- Joins gear wheel and propeller of one toy quadcopter rotor: 5,200 rpm, 5.9 mN m, 0.5 N of lift, and 26 mN m for 0.2 s in a jam.
- Datum: the gear wheel's lower face, z up.
- Wheel: acetal, 2.01 mm bore, 3.1 mm long. It is pressed on from the top end, and must not creep down the shaft under lift.
- Two bronze bushes, 2.00 mm bore, at z = 3.4 to 6.4 and 21.5 to 24.5. The shaft enters them from below, after the wheel is on.
- Propeller: 2.02 mm bore from z = 24.6 to its blind end at 31.6, with a flat 0.725 mm off the axis above z = 27.4. A 1.2 mm screw crosses at z = 29.4, square to the flat.
- At rest the shaft stands on a plastic pad at z = -0.7.
- 800,000 a year, used in dust and damp grass.

Lift pulls the shaft up through the wheel. A head under the wheel takes that pull, so the press fit only has to carry torque. At this volume a head is upset from wire, not turned: 3.2 mm across and 0.7 mm high, which also reaches the rest pad.

The wire is 2.1 mm. It keeps that size over the first 3 mm, where it is knurled to bite in the wheel's bore. Above that it is ground to 1.97 mm, which gives 0.03 mm of running clearance in the bushes and lets the wheel slide on freely.

Stainless 420 can be hardened, so it wears slowly with dust in the bushes, and it stands damp grass.

The top 5 mm has a flat 0.7 mm off the axis. It turns the propeller to the one position where the screw meets its 1.25 mm cross hole. The hole leaves 0.36 mm of steel on each side at the middle of the shaft, and less toward the flat. A 0.3 mm chamfer at the tip helps it into bushes and hub.

The part in FreeCAD (millimetres):

```python
"""Rotor shaft."""

import FreeCAD as App
import Part
from FreeCAD import Vector

WHEEL_Z = -10.6
SHAFT_D, SHAFT_WIRE, SHAFT_TOP, SHAFT_HEAD_D, SHAFT_HEAD_H, KNURL_L = 1.97, 2.1, 21, 3.2, 0.7, 3
SHAFT_L, SHAFT_POINT, CROSS_Z, CROSS_HOLE_D = SHAFT_TOP - WHEEL_Z, 0.3, 18.8, 1.25
FLAT_Y, FLAT_Z = 0.7, 16  # the flat that clocks the propeller


head = Part.makeCylinder(SHAFT_HEAD_D / 2, SHAFT_HEAD_H, Vector(0, 0, -SHAFT_HEAD_H))
knurl = Part.makeCylinder(SHAFT_WIRE / 2, KNURL_L)
rod = Part.makeCylinder(SHAFT_D / 2, SHAFT_L - KNURL_L, Vector(0, 0, KNURL_L))
shaft = head.multiFuse([knurl, rod]).removeSplitter()

shaft = shaft.makeChamfer(SHAFT_POINT, [e for e in shaft.Edges if e.CenterOfMass.z > SHAFT_L - 0.001])
shaft = shaft.makeFillet(0.2, [e for e in shaft.Edges if e.CenterOfMass.z < -SHAFT_HEAD_H + 0.001])

flat = Part.makeBox(SHAFT_D, SHAFT_D - FLAT_Y, SHAFT_L - (FLAT_Z - WHEEL_Z),
                    Vector(-SHAFT_D / 2, FLAT_Y, FLAT_Z - WHEEL_Z))
cross_hole = Part.makeCylinder(CROSS_HOLE_D / 2, 2 * SHAFT_D,
                               Vector(0, -SHAFT_D, CROSS_Z - WHEEL_Z), Vector(0, 1, 0))
shaft = shaft.cut(flat).cut(cross_hole)

result = shaft
Part.show(result)
```
